This insulator holds one live pole of a rotating rectifier on an earthed exciter core. Datum: rotor axis, and the live plate's back at z = 0; angles from the centreline.

- Core: z 6 to 23.9, with 12.4 mm holes at radius 55, at ±24.17° and ±72.5°. Rivet heads 12 mm across, 0.4 high, at radius 52, ±45°.
- Brass inserts to hold, 8 mm across. Live, with 10 mm collars from z 0 to 1: closed, to z 11.3, at −72.5° and 24.17°; open, to z 12.5, at the others. Earthed: z 13.3 to 21, at −72.5° and 24.17°, pulled outward by M5 screws on 15 mm washers.
- Pull: 500 N outward at the plate.
- Live to core: 6.3 mm creepage, 3 kV test.
- Air at 60 °C must pass behind the plate, itself near 100 °C.
- Tools open one way; 10,000 a year.

BMC resists tracking, stays stiff when hot and shrinks under 0.1 %, so the stations hold their pitch. I compression mould it round the inserts.

An arc web, 15.5 mm wide, runs from z 1 to 6: it lies on the core and leaves 1 mm of air behind the plate. Four 12 mm spigots enter the core's holes and take the pull near their roots. Two reach z 24, 0.1 mm beyond the core, so that the washers seat on them. The other two stop at z 16.5. There a 4 mm counterbore and 2.4 mm of end face keep the open live inserts 6.4 mm from the core.

Pads 20 mm across lie under the collars, from z 1 to 2.5. Recesses 14 mm across and 0.5 mm deep clear the rivet heads. Three pockets, 2.5 mm deep, lighten the web from the plate's side. Draft is 2° on the web and 0.5° on the spigots, with no undercut to the tool.

The part in build123d (millimetres):

```python
"""Carrier."""

from build123d import *

PITCH_R = 55
STATION_SPAN = 145
STATIONS = [STATION_SPAN * (k / 3 - 1 / 2) for k in range(4)]
FEET, POSTS = STATIONS[0::2], STATIONS[1::2]  # tall bosses take the mounting screws; the short ones' inserts are live
PLATE_T = 1.5
AIR_GAP = 1  # rotation drives cooling air outward between plate and web
WEB_W, WEB_H, WEB_EDGE_R = 15.5, 6, 0.8
PAD_D, PAD_H, PAD_BLEND_R = 20, 2.5, 3
WEB_DRAFT, BOSS_DRAFT = 2, 0.5
BOSS_D, BOSS_EDGE_R = 12, 0.3
FOOT_H, FOOT_BORE_D = 24, 7.5
FOOT_BORE_DEPTH = 3  # leaves the closed insert room for its thread and the tap
POST_H, POST_BORE_D = 16.5, 7
POST_BORE_DEPTH = 4  # keeps 6.3 of creepage from the live insert to the core
RECESS_D, RECESS_DEPTH, RECESS_R, RECESS_ANGLE = 14, 0.5, 52, 45  # room for the two rivet heads under this web
POCKET_W, POCKET_DEPTH, POCKET_SPAN = 10, 2.5, 22  # they lighten the web between the bosses
INSERT_D = 8
LIVE_GROOVE_D, FOOT_GROOVE_D, GROOVE_W = 7.2, 6.6, 2
COLLAR_D = 10  # the plate bears on the live inserts' collars alone
END_WALL, END_R = 0.8, 0.8  # buried ends are closed against resin and screw tips, and rounded
BARRIER = 2  # resin between the live and the earthed insert of a foot
STUD_ROOM = 12  # under the diode's seat: takes standard studs of 10.7 to 11.5
FOOT_FLOOR = FOOT_H - FOOT_BORE_DEPTH
STUD_HOLE_L = STUD_ROOM - PLATE_T
STUD_INSERT_L = STUD_HOLE_L + END_WALL
FOOT_INSERT_L = FOOT_FLOOR - BARRIER - STUD_INSERT_L
POST_INSERT_L = POST_H - POST_BORE_DEPTH  # runs through to the plate
UP = (Align.CENTER, Align.CENTER, Align.MIN)


def on_ring(angles, z=0, radius=PITCH_R):
    return [Vector(radius, 0, z).rotate(Axis.Z, angle) for angle in angles]


def edges_at(builder, z):
    return [edge for edge in builder.edges().filter_by(Plane.XY) if abs(edge.center().Z - z) < 0.001]


FOOT_SEATS = [Location(point, (180, 0, 0)) for point in on_ring(FEET, FOOT_FLOOR)]
STUD_SEATS = [Location(point) for point in on_ring(FEET)]
POST_SEATS = [Location(point) for point in on_ring(POSTS)]


def insert_blank(length, live, closed):
    """An insert's outside. A live one has the collar that carries the plate."""
    with BuildPart() as blank:
        with BuildSketch(Plane.XZ):
            Rectangle(INSERT_D / 2, length, align=Align.MIN)
            with Locations((INSERT_D / 2, length / 2)):
                Rectangle(INSERT_D - (LIVE_GROOVE_D if live else FOOT_GROOVE_D), GROOVE_W, mode=Mode.SUBTRACT)
        revolve(axis=Axis.Z)
        if live:
            Cylinder(COLLAR_D / 2, AIR_GAP, align=UP)
        if closed:
            fillet(edges_at(blank, length), END_R)
    return blank.part


FOOT_BLANK = insert_blank(FOOT_INSERT_L, live=False, closed=True)
STUD_BLANK = insert_blank(STUD_INSERT_L, live=True, closed=True)
POST_BLANK = insert_blank(POST_INSERT_L, live=True, closed=False)


def arc_slot(middle, span, width):
    with BuildSketch() as slot:
        with BuildLine(mode=Mode.PRIVATE):
            spine = CenterArc((0, 0), PITCH_R, middle - span / 2, span)
        SlotArc(spine, width)
    return slot.sketch


def carrier_form():
    """The carrier's outside, with solid web and bosses."""
    web = arc_slot(0, STATION_SPAN, WEB_W)
    with BuildPart() as form:
        # Web
        with BuildSketch(Plane.XY.offset(AIR_GAP)):
            add(web)
        extrude(amount=WEB_H - AIR_GAP, taper=WEB_DRAFT)
        fillet(edges_at(form, WEB_H), WEB_EDGE_R)
        # Recesses, open to the inner edge
        with BuildSketch(Plane.XY.offset(WEB_H)):
            with Locations(*on_ring([-RECESS_ANGLE, RECESS_ANGLE], radius=RECESS_R)):
                Circle(RECESS_D / 2)
        extrude(amount=-RECESS_DEPTH, taper=WEB_DRAFT, mode=Mode.SUBTRACT)
        # Pads, blended into the web's sides
        with BuildSketch(Plane.XY.offset(AIR_GAP)) as pads:
            add(web)
            with Locations(*on_ring(STATIONS)):
                Circle(PAD_D / 2)
            fillet(pads.vertices(), PAD_BLEND_R)
        extrude(amount=PAD_H - AIR_GAP, taper=WEB_DRAFT)
        # Feet and posts
        for angles, height in ((FEET, FOOT_H), (POSTS, POST_H)):
            with BuildSketch(Plane.XY.offset(WEB_H)):
                with Locations(*on_ring(angles)):
                    Circle(BOSS_D / 2)
            extrude(amount=height - WEB_H, taper=BOSS_DRAFT)
            fillet(edges_at(form, height), BOSS_EDGE_R)
    return form.part


def counterbores():
    """The mouths of the bosses, from their inserts up and out."""
    with BuildPart() as bores:
        for angles, floor, diameter in ((FEET, FOOT_FLOOR, FOOT_BORE_D), (POSTS, POST_INSERT_L, POST_BORE_D)):
            with BuildSketch(Plane.XY.offset(floor)):
                with Locations(*on_ring(angles)):
                    Circle(diameter / 2)
            extrude(amount=diameter, taper=-BOSS_DRAFT)
    return bores.part


def pockets():
    """The hollows in the web, on the side that faces the plate."""
    slots = [arc_slot((start + end) / 2, POCKET_SPAN, POCKET_W) for start, end in zip(STATIONS, STATIONS[1:])]
    with BuildPart() as hollows:
        with BuildSketch(Plane.XY.offset(AIR_GAP)):
            add(slots)
        extrude(amount=POCKET_DEPTH, taper=WEB_DRAFT)
        fillet(edges_at(hollows, AIR_GAP + POCKET_DEPTH), WEB_EDGE_R)
    return hollows.part


with BuildPart() as carrier:
    add(carrier_form())
    add([counterbores(), pockets()], mode=Mode.SUBTRACT)
    for seats, blank in ((FOOT_SEATS, FOOT_BLANK), (STUD_SEATS, STUD_BLANK), (POST_SEATS, POST_BLANK)):
        with Locations(*seats):
            add(blank, mode=Mode.SUBTRACT)

result = carrier.part
```
